This neck turns a camera head endlessly on a fixed spindle with two 20 × 32 × 7 mm ball bearings, each good for 2.45 kN at rest. From its top centre, y rearward: two side plates stand on top, each with M4 screws from below at x ±42, y ±5.5 and 3 mm dowels at y ±12.5; a drive bracket has M3 screws at (±9, 43) and 3 mm dowels at (±13.5, 39), and a sensor M3 screws at (±9, −31). A 55 × 63 × 5 mm lip seal closes the bottom, the fixed foot lies 38 mm below the top, and a cover of 98.4 mm bore fits round it with an M3 screw 6 mm down, 20° right of front. Someone may lean on a camera with 200 N, 200 mm off the axis; outdoors, 100 a year.

The leaning load decides the layout: 200 N × 0.2 m = 40 N m. The height of 37 mm leaves 1 mm above the fixed foot. Inside it I set the bearings 22 mm apart, so each takes 40 / 0.022 = 1.8 kN of its 2.45.

The hub is turned from 6061 bar, 98 mm across, to fill the cover's bore. A 29 mm waist between the seats gives each outer ring a shoulder, so the bearings stand back to back, which resists tipping best. The seats are 31.98 mm, a light press. The upper bearing lies 2 mm below the top, and the seal has its own 63 mm recess at the bottom.

The side plates' screws come from below through 8 mm counterbores and clamp 10 mm of metal. Dowels place both plates and the bracket, because the play in screw holes would let the drive's mesh shift. The mill adds all these holes after turning, and powder coat protects the outside.

The part in CadQuery (millimetres):

```python
"""Pan hub. The head's neck. Its bearings stand back to back, 22 apart: 200 N on a camera, 200 mm off the axis, give each 1.8 kN, of 2.45 that it bears."""

import math

import cadquery as cq

SIDES = (1, -1)
LEAD_IN, PRESS = 0.5, 0.02  # chamfer at a seat's mouth; what the seat of a bearing or a dowel is under size
CLEARANCE = {2: 2.4, 2.5: 2.9, 3: 3.4, 4: 4.5, 5: 5.5, 6: 6.6, 8: 9}  # ISO 273, medium
PITCH = {2: 0.4, 2.5: 0.45, 3: 0.5, 4: 0.7, 5: 0.8, 6: 1, 8: 1.25, 10: 1.5, 12: 1.75}
HUB_R = 49
HUB_H = 37
CHEEK_X = 36
CHEEK_T = 12
DOWEL_D = 3
DOWEL_L = 8


def square(dx, dy):
    return [(dx, dy), (-dx, dy), (-dx, -dy), (dx, -dy)]


def tapped(body, plane, points, d, depth):
    """Blind threads, with their core holes running on by 2.5 pitches."""
    return (
        body.copyWorkplane(cq.Workplane(plane))
        .pushPoints(points)
        .hole(d, depth)
        .pushPoints(points)
        .hole(round(d - PITCH[d], 1), depth + 2.5 * PITCH[d])
    )


PAN_BEARING_Z = (-9, -31)
BEARING_W = 7
PAN_SEAL = (55, 63, 5)
BRACKET_SCREWS, BRACKET_DOWELS = [(s * 9, 43) for s in SIDES], [(s * 13.5, 39) for s in SIDES]
SENSOR_SCREWS = [(s * 9, -31) for s in SIDES]
CHEEK_SCREWS = square(CHEEK_X + CHEEK_T / 2, 5.5)
CHEEK_DOWELS = square(CHEEK_X + CHEEK_T / 2, 12.5)
COLLAR_ANGLE = math.radians(-20)
COLLAR_OUT = cq.Vector(math.sin(COLLAR_ANGLE), -math.cos(COLLAR_ANGLE), 0)
COLLAR_SCREW = cq.Plane(origin=COLLAR_OUT * HUB_R + cq.Vector(0, 0, -6), xDir=(0, 0, 1), normal=COLLAR_OUT)
HEAD_SEAT = 32 - PRESS
HUB_WAIST, HUB_RECESS = 14.5, PAN_SEAL[2] - HUB_H
HUB_BORES = (
    [
        (PAN_SEAL[1] / 2 + LEAD_IN, -HUB_H),
        (PAN_SEAL[1] / 2, LEAD_IN - HUB_H),
        (PAN_SEAL[1] / 2, HUB_RECESS),
        (HEAD_SEAT / 2 + LEAD_IN, HUB_RECESS),
        (HEAD_SEAT / 2, HUB_RECESS + LEAD_IN),
        (HEAD_SEAT / 2, PAN_BEARING_Z[1] + BEARING_W),
        (HUB_WAIST, PAN_BEARING_Z[1] + BEARING_W),
    ],
    [
        (HEAD_SEAT / 2 + LEAD_IN, 0),
        (HEAD_SEAT / 2, -LEAD_IN),
        (HEAD_SEAT / 2, PAN_BEARING_Z[0]),
        (HUB_WAIST, PAN_BEARING_Z[0]),
    ],
)  # from below, and from above

p = (
    cq.Workplane("XZ")
    .polyline([(HUB_R, 0), (HUB_R, -HUB_H), *HUB_BORES[0], *reversed(HUB_BORES[1])])
    .close()
    .revolve(360, (0, 0, 0), (0, 1, 0))
)
p = p.faces("<Z").workplane(origin=(0, 0, -HUB_H)).pushPoints(CHEEK_SCREWS).cboreHole(CLEARANCE[4], 8, HUB_H - 10)
p = (
    p.copyWorkplane(cq.Workplane("XY"))
    .pushPoints(CHEEK_DOWELS + BRACKET_DOWELS)
    .hole(DOWEL_D - PRESS, DOWEL_L / 2 + 1)
)
p = tapped(p, "XY", BRACKET_SCREWS + SENSOR_SCREWS, 3, 8)
p = tapped(p, COLLAR_SCREW, [(0, 0)], 3, 6)

result = p
```
